Halfway along each inner wing of a survey drone, a rib must hold the upper and lower foam shells apart and pass their air load, about 25 N in a 4 g pull-up, into two spars. In the rib's plane, with y aft and z up from the aircraft's datum, the spar tubes cross squarely at y 126, z 188 (24 mm diameter) and y 225, z 192 (16 mm); the shells' inner faces are about 40 mm apart at the thickest point and close toward both edges. Power and signal leads for two motor controllers need to pass between the spars, and a servo lead behind them at about y 258, z 190. Sixty are needed a year.

With 25 N to carry, weight and gluing edge matter more than strength. Plywood 3 mm thick gives the shells a fair edge to bond to, and a laser cuts outline and holes in one go.

The outline follows the inside of both shells and stops where the space gets too thin to be worth filling. The spar holes are 0.15 mm over the tubes, which leaves room for epoxy and lets the rib slide along both spars to its place.

Between the spars a 62 x 24 mm window passes the controllers' leads. It leaves about 11 mm of wood beside the front spar and 6 mm beside the main one, so each tube keeps a closed ring. A 36 x 12 mm slot behind the main spar takes the servo lead. One more slot ahead of the front spar only saves weight, and keeps at least 5.5 mm or so above and below it.

CAD program (CadQuery, mm):

```python
"""Inner rib, drawn flat from the aircraft's datum: x here is the aircraft's y (aft), y its z (up)."""

import math
import cadquery as cq

SEAM_X = 450  # the outer panels come off here
PART_Z = 184  # the body's chord plane, where its two shells meet
WALL = 3.5  # of the foam shells, which are routed from extruded polystyrene
PLY = 3
BODY_ROWS = [
    (0, -277, 347, 62, 70, 32, 76, 70, 30, 14),
    (12, -277, 347, 62, 70, 32, 76, 70, 30, 11),
    (30, -273, 347, 59, 70, 30, 75, 70, 30, 1),
    (55, -259, 347, 51, 72, 24, 72, 72, 28, 0),
    (70, -238, 347, 45, 75, 20, 68, 75, 25, 0),
    (85, -201, 347, 40, 80, 16, 59, 80, 20, 0),
    (100, -149, 347, 37, 85, 13, 46, 85, 14, 0),
    (115, -95, 348, 35, 92, 8, 33, 92, 8, 0),
    (135, -55, 349, 34, 100, 3, 23, 100, 3, 0),
    (165, -34, 354, 33, 110, 1.5, 18, 110, 1.5, 0),
    (250, 0, 383, 31, 138, 1.5, 17, 138, 1.5, 0),
    (350, 41, 418, 29, 168, 1.5, 16, 168, 1.5, 0),
    (SEAM_X, 81, 447, 28, 195, 1.5, 15, 195, 1.5, 0),
]
SPAR_D, FRONT_SPAR_D, SPAR_Y, SPAR_TOP = 16, 24, (126, 225), PART_Z + 16
SPAR_Z, FRONT_SPAR_Z = SPAR_TOP - SPAR_D / 2, SPAR_TOP - FRONT_SPAR_D / 2
BAY_Y = 180  # between the spars
GLUE = 0.15  # play of a bonded tube
INNER_RIB_X = 270
SEAM_PLUG_Y = 258
SEAM_PLUG_Z = 190
RAIL_X = 66


def ease(t):
    t = min(max(t, 0), 1)
    return t * t * (3 - 2 * t)


def row_at(x, rows=BODY_ROWS):
    """The row at x, on curves that pass through the given rows and never overshoot them."""
    rates = [[(v - u) / (b[0] - a[0]) for u, v in zip(a, b)] for a, b in zip(rows, rows[1:])]
    slopes = [rates[0], *([2 * p * q / (p + q) if p * q > 0 else 0 for p, q in zip(a, b)] for a, b in zip(rates, rates[1:])), rates[-1]]
    k = min(sum(x >= r[0] for r in rows[1:]), len(rows) - 2)
    h = rows[k + 1][0] - rows[k][0]
    t = (x - rows[k][0]) / h
    return [(1 + 2 * t) * (1 - t) ** 2 * a + t * (1 - t) ** 2 * h * p + t * t * (3 - 2 * t) * b + t * t * (t - 1) * h * q for a, b, p, q in zip(rows[k], rows[k + 1], slopes[k], slopes[k + 1])]


def nose_curve(y, nose, peak):
    return math.sqrt(max(1 - (max(peak - y, 0) / (peak - nose)) ** 2.2, 0))


def depth(x, y, side):
    """How far the reflexed section stands from its chord, above (side 1) or below (-1)."""
    _, nose, tail, top, crest, tail_top, bottom, keel, tail_bottom, ridge = row_at(x)
    full, peak, end = (top, crest, tail_top) if side > 0 else (bottom, keel, tail_bottom)
    if y < peak:
        return full * nose_curve(y, nose, peak)
    t = (y - peak) / (tail - peak)
    return end + (full - end) * (1 - 2.1 * t**2 + 1.1 * t**3) + ridge * t**4 if side > 0 else end + (full - end) * (1 - t**2.2)


def room_span(x):
    """The station whose section the room follows (further out where the body's flank is steep), and the room's front and back."""
    station = x + WALL * ease(x / 40) * ease((300 - x) / 100)
    _, nose, tail, *_ = row_at(station)
    return station, nose + 8, tail + 2


def room_z(x, y, side):
    """The inside of a shell. It runs out through the chord and leaves a land to glue along both edges; the rear one fades out toward the aircraft's middle."""
    station, front, back = room_span(x)
    lips = (depth(station, front, side) - WALL + 2) * math.exp((front - y) / 10)
    lips += max(depth(station, back, side) - WALL + 2, 0) * math.exp((y - back) / 14) * ease((x - RAIL_X) / 22)
    return PART_Z + side * (depth(station, y, side) - WALL - lips)


def spread(front, back, count):
    """Places from front to back that crowd toward both ends."""
    return [front + (back - front) * (1 - math.cos(math.pi * (0.04 + 0.86 * k / count)) - (1 - math.cos(0.04 * math.pi))) / (math.cos(0.04 * math.pi) - math.cos(0.9 * math.pi)) for k in range(count + 1)]


def band(top, bottom):
    """The outline between two curves."""
    return (
        cq.Workplane("XY")
        .spline(top, parameters=list(range(len(top))))
        .lineTo(*bottom[-1])
        .spline(bottom[::-1], parameters=list(range(len(bottom))))
        .close()
    )


def rib_span(x):
    """From where to where the room is high enough for a rib."""
    _, front, back = room_span(x)
    ys = [y for y in range(round(front), round(back)) if room_z(x, y, 1) - room_z(x, y, -1) > 6]
    return ys[0], ys[-1]


def rib_outline(x):
    ys = spread(*rib_span(x), 20)
    return band([(y, room_z(x, y, 1)) for y in ys], [(y, room_z(x, y, -1)) for y in ys])


def lightening(x, ys, web=4.5):
    """A slot between ys that leaves a web above and below."""
    top, bottom = min(room_z(x, y, 1) for y in ys) - web, max(room_z(x, y, -1) for y in ys) + web
    return (
        cq.Workplane("XY", origin=(sum(ys) / 2, (top + bottom) / 2, -PLY))
        .slot2D(ys[1] - ys[0], round(top - bottom))
        .extrude(2 * PLY)
    )


# leads of the lift controllers
lead_window = cq.Workplane("XY").box(62, 24, 2 * PLY).edges("|Z").fillet(4).translate((BAY_Y, SPAR_Z - 4, 0))

# servo lead
servo_slot = (
    cq.Workplane("XY", origin=(SEAM_PLUG_Y + 6, SEAM_PLUG_Z - 2, -PLY))
    .slot2D(36, 12)
    .extrude(2 * PLY)
)

rib = rib_outline(INNER_RIB_X).extrude(PLY / 2).mirror("XY", union=True)
for y, z, diameter in zip(SPAR_Y, (FRONT_SPAR_Z, SPAR_Z), (FRONT_SPAR_D, SPAR_D)):
    rib = rib.cut(cq.Workplane("XY", origin=(y, z, -PLY)).circle((diameter + GLUE) / 2).extrude(2 * PLY))

result = rib.cut(lead_window).cut(servo_slot).cut(lightening(INNER_RIB_X, (58, 106)))
```
